We need a fitting that joins an 8 x 6 mm PFA tube to an Rp1/4 pipe port (13.157 mm, pitch 1.337, wrenched 7.5 mm in) and passes 7 L/min of coolant at up to 15 bar. An M12 x 1 union nut, threaded 9 mm deep, pushes a sleeve over the tube. Measured from the nut's mouth, the sleeve's nose is at 7.5 mm and its full 8.2 mm bore runs from 8.5 to 14.1 mm. The squeeze on the tube must not depend on how hard the nut is pulled up. Output is 6,000 a year, turned out at low cost.

To take the squeeze out of the fitter's hands, the nut stops on this body's hexagon. All lengths then count from that face. The shoulder where the tube stops is at 7 mm, 0.5 mm short of the sleeve's nose.

The spigot is 6.2 mm, with a 6.9 mm ridge from 10 to 11.4 mm, under the sleeve's full bore. The stretched wall is about 0.90 mm there and the gap is 0.65 mm, so the tube is pinched by 28%. Beyond the ridge the spigot tapers to 5.7 mm, so the 6 mm tube starts easily.

A 5 mm bore leaves 0.6 mm of wall in the spigot, thinning to 0.35 mm at its tip, and carries 7 L/min at 5.9 m/s. I turn the body from 14 mm hexagon bar in 316, which gives the spanner flats without milling. A 2 mm relief behind the M12 thread lets the threading tool run out.

CAD program (build123d, mm):

```python
"""Fitting body, along z from the tip of its R1/4 thread; the nut's mouth stops at z = 22 (HEX_TO)."""

from collections import namedtuple
from math import cos, radians, tan
from build123d import *

Pipe = namedtuple("Pipe", "d core pitch gauge useful engaged")
QUARTER = Pipe(13.157, 11.5, 1.337, 6, 9.7, 7.5)
TAPER = 1 / 16
TIP_CHAMFER = 1
PLAY = 0.1  # how much smaller the round land on the hexagon's ends is than its width across flats
FITTING_AF, HEX_FROM, HEX_TO = 14, 15, 22
RELIEF_D, RELIEF_W = 10.6, 2
UNION_D = 12
TUBE_STOP = 29
SPIGOT_D, SPIGOT_L, SPIGOT_TIP_D, FITTING_BORE = 6.2, 7, 5.7, 5
RIDGE_D, RIDGE_FOOT, RIDGE_FROM, RIDGE_TO = 6.9, 2.6, 3, 4.4  # from the tube's stop


def slope(angle):
    return tan(radians(angle))


def crest(pipe, from_tip):
    """Major diameter of a male taper thread."""
    return pipe.d + (from_tip - pipe.gauge) * TAPER


def section(points, plane=Plane.XZ):
    """Half section of a round feature, from (diameter, length) points."""
    with BuildSketch(plane) as half:
        with BuildLine():
            Polyline([(d / 2, z) for d, z in points], close=True)
        make_face()
    return half.sketch


def male_end(pipe, length):
    """Outline of an R thread, from its tip."""
    d = crest(pipe, TIP_CHAMFER)
    return [(d - 2 * TIP_CHAMFER, 0), (d, TIP_CHAMFER), (crest(pipe, length), length)]


def corner_chamfer(af, z, way, land=None):
    """Outline of the 30 degree chamfer on a hexagon's end."""
    land, corners = land or af - PLAY, af / cos(radians(30)) + 1
    return [(land, z), (corners, z + way * (corners - land) / 2 * slope(30))]


def hexagon(af, start, end, crown=None):
    with BuildPart() as bar:
        with BuildSketch(Plane.XY.offset(start)):
            RegularPolygon(af / 2, 6, major_radius=False)
        extrude(amount=end - start)
        outline = corner_chamfer(af, start, 1) + corner_chamfer(af, end, -1, crown)[::-1]
        revolve(section([(0, start), *outline, (0, end)]), Axis.Z, mode=Mode.INTERSECT)
    return bar.part


SPIGOT_OUTLINE = [(UNION_D, TUBE_STOP - (UNION_D - RELIEF_D) / 2), (RELIEF_D, TUBE_STOP), (SPIGOT_D, TUBE_STOP),
                  (SPIGOT_D, TUBE_STOP + RIDGE_FOOT), (RIDGE_D, TUBE_STOP + RIDGE_FROM),
                  (RIDGE_D, TUBE_STOP + RIDGE_TO), (SPIGOT_TIP_D, TUBE_STOP + SPIGOT_L)]

neck = HEX_TO + RELIEF_W
with BuildPart() as fitting:
    revolve(section([(0, 0), *male_end(QUARTER, HEX_FROM), (RELIEF_D, HEX_TO), (RELIEF_D, neck), (UNION_D, neck),
                     *SPIGOT_OUTLINE, (0, TUBE_STOP + SPIGOT_L)]), Axis.Z)
    add(hexagon(FITTING_AF, HEX_FROM, HEX_TO))
    Hole(FITTING_BORE / 2)

result = fitting.part
```
